A long drive tube in a robot's forearm, 28 mm outside, needs a front end that carries its bearings and a mitre gear. Distances run back from the front face. The gear has a 25 mm bore from 0 to 32 mm and a key 8 × 5 × 20 mm centred at 21. A 2 mm spacer follows. Two 25 × 47 × 12 mm ball bearings sit at 34 to 46 and 119 to 131 mm, with a sleeve between their inner rings. The tube's mouth is at 143 mm, reamed to 20 mm and 32 mm deep.

A separate 12 mm shaft turns inside, on drawn needle cups 16 mm outside and 10 mm long, at 0 to 10 and 95 to 105 mm. The piece passes 15.4 N m at peak and turns at up to 2,550 rpm. Yearly need: 200.

Bearings, gear and tube must share one axis, so the piece is turned from hollow 42CrMo4 bar and its journals and spigot are ground in one holding.

A 28 mm collar between 131 and 143 mm gives the bearings a shoulder and the tube a stop. Behind it a spigot 30 mm long and 0.044 mm oversize is pressed into the tube. At about 68 MPa and a friction of 0.1 it holds some 125 N m, eight times the peak, without a weld that could bend the tube.

The bearing seat is 25.01 mm for a light press. The gear's seat is 24.97 mm, so the gear slides on. The needle bore is reamed 105 mm deep from the front, and a 15 mm bore runs on through the spigot. Under the keyway only 1.4 mm of wall is left, which is why the low key, sunk 3.1 mm, is used.

The model, in OpenSCAD:

```openscad
// J5 front end. Its front face lies at z = 986, and the piece runs back from there toward -z, to the spigot's end at z = 813.

$fn = 96;
eps = 0.01;

// DIN 6885
LOW_KEY_WIDTH = 8;
LOW_KEY_IN_SHAFT = 3.1;
LOW_KEY_LENGTH = 20;

SLIP = 0.015;
SNUG = 0.005;
TIGHT = 0.006;
LEAD = 0.5;  // lead-in chamfer
FOREARM = 1016;
WRIST_JOINT = 860;
NECK_FLANGE_T = 5;
WRIST_FACE = WRIST_JOINT - FOREARM;
BIG_MITRE_BORE = 25;
BIG_MITRE_BACK = 62;  // from the apex to the hub's end
SPACER = 2;
MITRE_KEY = 51;
MITRE_BORE_FROM = 30;
NECK_FRONT = -BIG_MITRE_BACK - SPACER;
NECK_REAR = WRIST_FACE - NECK_FLANGE_T;
NEEDLE_D = 16;
NEEDLE_DEEP = 105;
J5_TUBE_END = FOREARM - MITRE_BORE_FROM;
J5_TUBE_D = 28;
J5_END_BORE = 15;
J5_KEY = FOREARM - MITRE_KEY;
J5_RING = FOREARM + NECK_FRONT + 1;
J5_SHOULDER = FOREARM + NECK_REAR;
J5_HUB_SEAT = BIG_MITRE_BORE / 2 - SLIP;
J5_RING_SEAT = BIG_MITRE_BORE / 2 + SNUG;
J5_SPIGOT_D = 20;
J5_SPIGOT_LONG = 30;
J5_SPIGOT_GRIP = 0.044;
J5_COLLAR = 12;
J5_JOINT = J5_SHOULDER - J5_COLLAR;
J5_SPIGOT = (J5_SPIGOT_D + J5_SPIGOT_GRIP) / 2;
J5_SPIGOT_END = J5_JOINT - J5_SPIGOT_LONG;

module front_end() {
    rotate_extrude()
        polygon([
            [J5_END_BORE / 2, J5_TUBE_END],
            [J5_HUB_SEAT - LEAD, J5_TUBE_END],
            [J5_HUB_SEAT, J5_TUBE_END - LEAD],
            [J5_HUB_SEAT, J5_RING],
            [J5_RING_SEAT, J5_RING],
            [J5_RING_SEAT, J5_SHOULDER],
            [J5_TUBE_D / 2, J5_SHOULDER],
            [J5_TUBE_D / 2, J5_JOINT],
            [J5_SPIGOT, J5_JOINT],
            [J5_SPIGOT, J5_SPIGOT_END + LEAD],
            [J5_SPIGOT - LEAD, J5_SPIGOT_END],
            [J5_END_BORE / 2, J5_SPIGOT_END]
        ]);
}

// A reamed seat with a chamfered mouth, above the drill's point.
module needle_bearing_seat() {
    r = NEEDLE_D / 2 - TIGHT;
    mouth = NEEDLE_D / 2 + LEAD;
    core = r - 0.1;
    deep = NEEDLE_DEEP + 0.5;  // how deep the drill's full diameter goes
    translate([0, 0, J5_TUBE_END])
        rotate_extrude()
            polygon([
                [0, eps],
                [mouth + eps, eps],
                [r, r - mouth],
                [r, -NEEDLE_DEEP],
                [core, -NEEDLE_DEEP],
                [core, -deep],
                [0, -deep - core / tan(59)]
            ]);
}

// A closed keyway on the +x side of a shaft.
module key_seat(d, z) {
    r = LOW_KEY_WIDTH / 2 - 0.01;
    translate([d / 2 - LOW_KEY_IN_SHAFT, 0, z])
        rotate([90, 0, 90])
            linear_extrude(LOW_KEY_IN_SHAFT + LEAD)
                offset(r = r)
                    square([LOW_KEY_WIDTH - 2 * r, LOW_KEY_LENGTH - 2 * r], center = true);
}

difference() {
    front_end();
    needle_bearing_seat();
    key_seat(BIG_MITRE_BORE, J5_KEY);
}
```
